- Hangs a 200 A TIG torch on a moving slide and keeps its 9 kV ignition pulses off the slide's metal.
- Datum: torch axis (x, slide at minus; z along the pipe) and the underside of the torch's collar as y 0.
- Slide: metal face at x -35. Its rib has a front face at z -12, y -49.5 to -16.5, with M4 threads at x -30.25, y -42.5 and -23.5.
- Slide cover's screw heads reach y -9.6, beyond x -38.5.
- A pivot block stands on y 0, x -59 to -47, with a lug to x -30 at z -22 to -12. Its M4 screws come down at x -53, z -15 and 3.
- The collar, z ±12, rests on y 0, and a jack screw presses there at x -30.
- Below the collar the torch's ring has radius 23.5.
- Load: 0.9 kg and 10 N of hose drag; radiant heat.
- 120 a year.

It must insulate, stay stiff when warm and hold threads. PPS with 40 % glass does all three, and at this volume it is milled from plate.

The shape is an inverted L. The leg fills x -35 to -25.5, which leaves 2 mm to the torch's ring, and bolts to the front of the rib. A step in its back lets the upper part reach over the rib to z -22, so pivot block and lug stand on one flat face together with the collar. The same face stops the collar and takes the jack screw.

The arm toward the slide is 8 mm thick. Its underside at y -8 clears the cover's screw heads by 1.6 mm, and the pivot block's M4 threads go right through it for full length. The inner corner has a 3.5 mm radius. Two notches, 6 mm deep, sink the rib screws' heads below the front.

CAD program (CadQuery, mm):

```python
"""Torch bracket.

Drawn from the pipe's axis (Y) and the rotor's face (Z): the brief's y 0 is Y 99.5 here, and its z 0 is Z 125. X is the same.
"""

import cadquery as cq

CLEARANCE = {2.5: 2.9, 3: 3.4, 4: 4.5, 5: 5.5, 6: 6.6}
CARRIAGE_HEIGHT = 13
RAIL_SEAT = 10
WEAVE_X = -61
CARRIAGE_FACE = RAIL_SEAT + CARRIAGE_HEIGHT
SLIDER_X = WEAVE_X + CARRIAGE_FACE
SLIDER_THICK = 3
SLIDER_Y = (40.5, 83)
TORCH_Z, ARM_WIDTH, LUG_THICK = 125, 24, 10
LEG_X, LEG_BOTTOM, BRACKET_END, BRACKET_UNDER, LEG_SCREWS_Y, LEG_NOTCH = -25.5, 50, -59, 91.5, (57, 76), 6
COLLAR_LOW = 99.5
BLOCK_SCREWS = [(-53, 110), (-53, 128)]  # X, Z
ARM_REAR, ARM_FRONT = TORCH_Z - ARM_WIDTH / 2, TORCH_Z + ARM_WIDTH / 2
LEG_SCREWS = [((SLIDER_X + SLIDER_THICK + LEG_X) / 2, y) for y in LEG_SCREWS_Y]

inner, rear = SLIDER_X + SLIDER_THICK, ARM_REAR - LUG_THICK
shape = [
    (inner, LEG_BOTTOM),
    (LEG_X, LEG_BOTTOM),
    (LEG_X, COLLAR_LOW),
    (BRACKET_END, COLLAR_LOW),
    (BRACKET_END, BRACKET_UNDER),
    (inner, BRACKET_UNDER),
]

bracket = (
    cq.Workplane("XY", origin=(0, 0, rear))
    .polyline(shape)
    .close()
    .extrude(ARM_FRONT - rear)
    .edges(cq.selectors.NearestToPointSelector((inner, BRACKET_UNDER, (rear + ARM_FRONT) / 2)))
    .fillet(3.5)
)

# the leg is cut back to the arm's rear face, below the lug
leg_relief = (
    cq.Workplane("XY")
    .box(LEG_X - inner, SLIDER_Y[1] + 1 - LEG_BOTTOM, ARM_REAR - rear, centered=False)
    .translate((inner, LEG_BOTTOM, rear))
)

# notches for the leg screws' heads, and their clearance holes
notches = (
    cq.Workplane("XY", origin=(0, 0, ARM_FRONT))
    .pushPoints(LEG_SCREWS)
    .rect(LEG_X - inner, 2 * 4.2)
    .extrude(-LEG_NOTCH)
)
leg_holes = (
    cq.Workplane("XY", origin=(0, 0, ARM_FRONT - LEG_NOTCH))
    .pushPoints(LEG_SCREWS)
    .circle(CLEARANCE[4] / 2)
    .extrude(-(ARM_WIDTH - LEG_NOTCH))
)

# M4 threads for the block's screws, right through the arm
block_holes = (
    cq.Workplane("XZ", origin=(0, COLLAR_LOW, 0))
    .pushPoints(BLOCK_SCREWS)
    .circle(4 / 2)
    .extrude(COLLAR_LOW - BRACKET_UNDER)
)

result = bracket.cut(leg_relief).cut(notches).cut(leg_holes).cut(block_holes)
```
